- A carriage rolls along a curved rail, 22.2 mm thick, with a 13.1 mm slot on a 145 mm radius. Two bars, one above and one below, carry rollers that stand 0.45 mm proud of the bars' faces toward the rail.
- This part stands in the slot, holds the bars apart and so sets the rollers' play: 0.1 mm in all.
- Two M6 screws clamp the stack through it, 5° either side of its middle on the 145 mm radius.
- It also carries two cam followers that guide the carriage on the slot's walls: 13 mm across, 10 mm wide, on studs 13 mm long with a 5 mm plain shank and M5 over the last 7.5 mm.
- Side load: 150 N, either way.
- Two a year; dry room.

The height is the size that matters: 22.2 + 0.1 + 2 × 0.45 = 23.2 mm. I mill the part from 6061 and face it last, so the play is set by one cut and can be corrected by another.

In plan it is a curved bar 12 mm wide, which leaves 0.55 mm to each wall of the slot. Only the middle stands at full height, round the two 6.6 mm screw holes. An ear at each end is 13 mm high, the length of a stud. A 10 mm roller on top then ends at 23 mm, just below the upper bar.

The rollers sit 13° either side of the middle. That leaves 1.4 mm between each roller and the raised part, and gives the guide a base of 65 mm. Each stud's plain shank fits a seat reamed 5.02 mm by 6 mm deep, with the thread beyond it, so side load doesn't bear on the thread.

CAD program (CadQuery, mm):

```python
"""Carriage spacer."""

import math
import cadquery as cq

CLEAR = {3: 3.4, 4: 4.5, 5: 5.5, 6: 6.6, 10: 11}  # clearance holes
RAIL_R = 145
RAIL_T = 22.2
ROLLER_STUD = 13
ROLLER_BORE = (5.02, 6)
BAR_LIFT = 0.5
SLOT_ARC = 13
CLAMP_ARC = 5
SLOT_BAR_W = 12


def sin(degrees):
    return math.sin(math.radians(degrees))


def cos(degrees):
    return math.cos(math.radians(degrees))


def polar(r, angle, centre=(0, 0)):
    return centre[0] + r * cos(angle), centre[1] + r * sin(angle)


def both(points):
    """The points and their mirror images across the middle."""
    return [(s * a, b) for a, b in points for s in (-1, 1)]


def arc_slot(radius, start, end, width):
    middle = (start + end) / 2
    inner, outer = radius - width / 2, radius + width / 2
    return (
        cq.Workplane("XY")
        .moveTo(*polar(outer, start))
        .threePointArc(polar(outer, middle), polar(outer, end))
        .threePointArc(polar(width / 2, end + 90, polar(radius, end)), polar(inner, end))
        .threePointArc(polar(inner, middle), polar(inner, start))
        .threePointArc(polar(width / 2, start - 90, polar(radius, start)), polar(outer, start))
        .close()
    )


CLAMP_SCREWS = both([polar(RAIL_R, 90 - CLAMP_ARC)])
SLOT_ROLLERS = both([polar(RAIL_R, 90 - SLOT_ARC)])
SPACER_H = RAIL_T + 2 * BAR_LIFT


def roller_seat(points):
    """Feature: a reamed seat for a stud's plain shank, and its thread beyond."""
    return points.cboreHole(5, *ROLLER_BORE)


def make_carriage_spacer():
    """Stands in the rail's slot and sets the rollers' play; its two ears carry the rollers that run on the slot's walls."""
    ears = arc_slot(RAIL_R, 90 - SLOT_ARC, 90 + SLOT_ARC, SLOT_BAR_W).extrude(ROLLER_STUD)
    spacer = arc_slot(RAIL_R, 90 - 1.5 * CLAMP_ARC, 90 + 1.5 * CLAMP_ARC, SLOT_BAR_W).extrude(SPACER_H)
    part = (
        ears.union(spacer)
        .copyWorkplane(cq.Workplane("XY", origin=(0, 0, SPACER_H)))
        .pushPoints(CLAMP_SCREWS)
        .hole(CLEAR[6])
    )
    return roller_seat(
        part.copyWorkplane(cq.Workplane("XY", origin=(0, 0, ROLLER_STUD))).pushPoints(SLOT_ROLLERS)
    )


result = make_carriage_spacer()
```
